An installer lays up to 24 fusion splices and their slack fibre in this tray, on a bench, then hangs it in the box. Datum: midway between two posts, up to 8.1 mm across, that pass through it at ±12.5 mm on its long axis.

- It stands on a flat steel floor. Two screw heads, 7.6 across and 2.2 high, rise from it at ±45 on the same axis.
- Two rubber splice holders, 41 x 24 x 6 mm, centred 25.5 mm either side of the axis. Each has two 3.4 mm pegs 16 apart along the axis. The innermost splice lies 7.3 mm from the axis.
- Snap-on cover: inside 110.4 wide, from -99.2 to +97.2 mm long. Two inward pips level with the datum, 2.4 at the tip and 108.2 apart, sit 6.5 below its ceiling.
- Trays stack at 15 mm pitch, including a 0.8 mm cover.

Fibre must not bend under 30 mm radius. Cables and pigtails are tied down at the upper end, with straps 1 mm thick. 4,000 a year, indoors.

Light sheet is enough, as the tray carries only fibre. I use 0.8 mm 5052, which folds at a radius of its own thickness. It is punched, folded, brushed free of burrs and anodised, since a burr would cut fibre.

The tray is 109 mm wide and 195 long over its end tabs, 0.7 mm clear of the cover all round. A fibre from the innermost splice turns back along the opposite wall at (7.3 + 53.3) / 2 = 30.3 mm radius, just inside the limit.

The side walls are 13 mm high, with 6 mm lips turned inward to hold the coils down. A 3.4 hole in each wall takes a pip, which enters 0.4 mm.

Two perforated ears at the upper end take the ties. Four embossed pads lift the tray 1.2 mm, so that the straps pass beneath. With the cover that makes 15 mm. Holes of 8.5 and 9 mm clear the posts and screw heads, and four of 3.4 locate the splice holders.

CAD program (CadQuery, mm):

```python
"""Splice tray."""

import cadquery as cq

RELIEF = 1.5
TRAY_T = 0.8
TRAY_R = 0.8
SKIRT_Y = (-95, 83)
TRAY_W = 109
TRAY_ENDS = (-98.5, 96.5)
TRAY_H = 13
TRAY_LIP = 6
PAD_D, PAD_H = 6, 1.2  # embosses under a tray leave room for its ties
PADS = [(i * 40, j * 70) for i in (-1, 1) for j in (-1, 1)]
END_TAB_W, END_RELIEF, SHOULDER_Y, EAR_X, EAR_Y = 36, 3, 87, 50, 105
TIE_HOLE_D, TIE_PITCH = 3.4, 6.5
TIE_HOLES = [(i * (x - k * TIE_PITCH), y) for x, y in ((46, 99), (43, 91)) for k in range(4) for i in (-1, 1)]
POSTS = [(0, -12.5), (0, 12.5)]
POST_CLEAR = 8.5
HOLDER_SCREWS, HEAD_CLEAR = [(0, -45), (0, 45)], 9
COMB_X = 25.5
COMB_PEG_Y = 8


def tray_floor(width, ends):
    """The flat of a tray or its cover, with two perforated ears, relieved for the end tabs."""
    edge = width / 2 - TRAY_T - TRAY_R
    return (
        cq.Workplane("XY")
        .polyline([(0, ends[0]), (edge, ends[0]), (edge, SHOULDER_Y), (EAR_X, SHOULDER_Y), (EAR_X, EAR_Y), (0, EAR_Y)])
        .mirrorY()
        .extrude(TRAY_T)
        .pushPoints([(0, ends[0] + END_RELIEF - 10), (0, ends[1] - END_RELIEF + 10)])
        .rect(END_TAB_W + 2 * RELIEF, 20)
        .cutThruAll()
        .pushPoints(TIE_HOLES)
        .circle(TIE_HOLE_D / 2)
        .cutThruAll()
    )


def tray_pan(width, ends, height, lip):
    # side skirts, with lips turned in at the top
    length, middle = SKIRT_Y[1] - SKIRT_Y[0], sum(SKIRT_Y) / 2
    skirts = (
        cq.Workplane("XY", origin=(0, middle, 0))
        .box(width, length, height, centered=(True, True, False))
        .edges("|Y")
        .fillet(TRAY_R + TRAY_T)
        .faces("|Y")
        .shell(-TRAY_T)
    )
    opening = cq.Workplane("XY", origin=(0, middle, height / 2)).box(
        width - 2 * lip, length + 2, height, centered=(True, True, False)
    )

    # end tabs
    tabs = (
        cq.Workplane("XY", origin=(0, sum(ends) / 2, 0))
        .box(END_TAB_W, ends[1] - ends[0], height, centered=(True, True, False))
        .edges("|X and <Z")
        .fillet(TRAY_R + TRAY_T)
        .faces("|X or >Z")
        .shell(-TRAY_T)
    )
    return tray_floor(width, ends).union(skirts.cut(opening)).union(tabs)


tray = (
    tray_pan(TRAY_W, TRAY_ENDS, TRAY_H, TRAY_LIP)
    .pushPoints(POSTS)
    .circle(POST_CLEAR / 2)
    .cutThruAll()
    .pushPoints(HOLDER_SCREWS)
    .circle(HEAD_CLEAR / 2)
    .cutThruAll()
    .rarray(2 * COMB_X, 2 * COMB_PEG_Y, 2, 2)
    .circle(TIE_HOLE_D / 2)
    .cutThruAll()
)

# for the cover's pips
tray = tray.cut(
    cq.Workplane("YZ", origin=(0, 0, TRAY_H / 2)).circle(TIE_HOLE_D / 2).extrude(TRAY_W, both=True)
)

# flat-topped cones, raised downwards from the floor
cone = cq.Solid.makeCone(PAD_D / 2 + PAD_H, PAD_D / 2, PAD_H, cq.Vector(0, 0, 0), cq.Vector(0, 0, -1))
pads = cq.Workplane("XY").pushPoints(PADS).eachpoint(lambda loc: cone.moved(loc))
tray = tray.union(pads).cut(pads.translate((0, 0, TRAY_T)))

result = tray
```
